This is the lower half of a pendulum's hollow bob, a silver ball 38 mm across. It carries the magnet that a coil in the base pushes. Heights are from the ball's centre.

- The pendulum's axle is 103 mm above the centre. The base's flat top is 19 mm below it and must be cleared by at least 3 mm throughout the swing.
- The magnet, 20 mm across and 5 thick, lies flat on the ball's axis, as near to the base as possible. A steel weight, 20 across and 12 high, is glued on top of it. Together they weigh 37 g.
- The upper half ends in a flat rim at the centre. From it a tongue reaches 1.7 mm down, 35.9 mm across outside and 34 inside. An even, fine seam of 0.2 mm should show.
- 50,000 a year, to match the metallised plastic upper half.

A full ball would touch the base, so this half is cut flat 15 mm below the centre. That leaves 4 mm at rest. The flat's edge is 118.6 mm from the axle even before rounding, so the swing keeps at least 122 - 118.6 = 3.4 mm. The edge is rounded to 1.5 mm.

The flat also lets the magnet lie low, with only 1.5 mm of plastic under it. A ring 7 mm high centres it in a seat 20.4 across. The magnet fills 5 mm of that; the last 2 mm centre the steel weight, so both drop in from above without a jig.

The rim has a recess 36.1 across for the tongue. Its step is 1.7 mm below the centre and the rim itself starts 0.2 below, so the tongue lands first and the seam stays even.

It is metallised ABS with a 2 mm wall, like its partner, and everything inside opens upward, along the pull.

The part in CadQuery (millimetres):

```python
"""Bob bottom, drawn upside down: z is the depth below the ball's centre."""

from math import atan2, cos, pi, radians, sin, sqrt, tan
import cadquery as cq

draft_angle = 0.6
slope = tan(radians(draft_angle))
glue_gap = 0.2
magnet_gap = 0.4
wall = 2
rib = 1.3
bob_r = 19
bob_flat = 15
bob_edge = 1.5
drive_magnet_d, drive_magnet_h, bob_floor = 20, 5, 1.5
tongue_w = 0.95
tongue_h = 1.7
seam = 0.2
r = bob_r
top = bob_flat
seat_d = drive_magnet_d
seat_z = bob_flat - bob_floor
seat_h = drive_magnet_h + 2

seat = (seat_d + magnet_gap) / 2

# Centre of the rounded edge between the sphere and the flat
edge_z = top - bob_edge
edge_x = sqrt((r - bob_edge) ** 2 - edge_z**2)
edge_a = atan2(edge_z, edge_x)
mid_a = (edge_a + pi / 2) / 2

half = (
    cq.Workplane("XZ")
    .moveTo(0, seam)
    .lineTo(sqrt(r**2 - seam**2), seam)
    .threePointArc(
        (r * cos(edge_a / 2), r * sin(edge_a / 2)),
        (r * cos(edge_a), r * sin(edge_a)),
    )
    .threePointArc(
        (edge_x + bob_edge * cos(mid_a), edge_z + bob_edge * sin(mid_a)),
        (edge_x, top),
    )
    .lineTo(0, top)
    .close()
    .revolve(360, (0, 0, 0), (0, 1, 0))
)

# Hollow, with the tongue's recess at the seam
inner_r = r - wall
inner_a = atan2(seat_z, sqrt(inner_r**2 - seat_z**2))
hollow = (
    cq.Workplane("XZ")
    .lineTo(inner_r, 0)
    .threePointArc(
        (inner_r * cos(inner_a / 2), inner_r * sin(inner_a / 2)),
        (inner_r * cos(inner_a), seat_z),
    )
    .lineTo(0, seat_z)
    .close()
    .revolve(360, (0, 0, 0), (0, 1, 0))
)
recess = cq.Workplane("XY").circle(inner_r + tongue_w + glue_gap / 2).extrude(tongue_h)

# Drafted rib around the magnet's seat
seat_rib = (
    cq.Workplane("XZ")
    .polyline([
        (seat, seat_z),
        (seat + seat_h * slope, seat_z - seat_h),
        (seat + rib - 0.2, seat_z - seat_h),
        (seat + rib, seat_z),
    ])
    .close()
    .revolve(360, (0, 0, 0), (0, 1, 0))
)

result = half.cut(hollow.union(recess).cut(seat_rib))
```
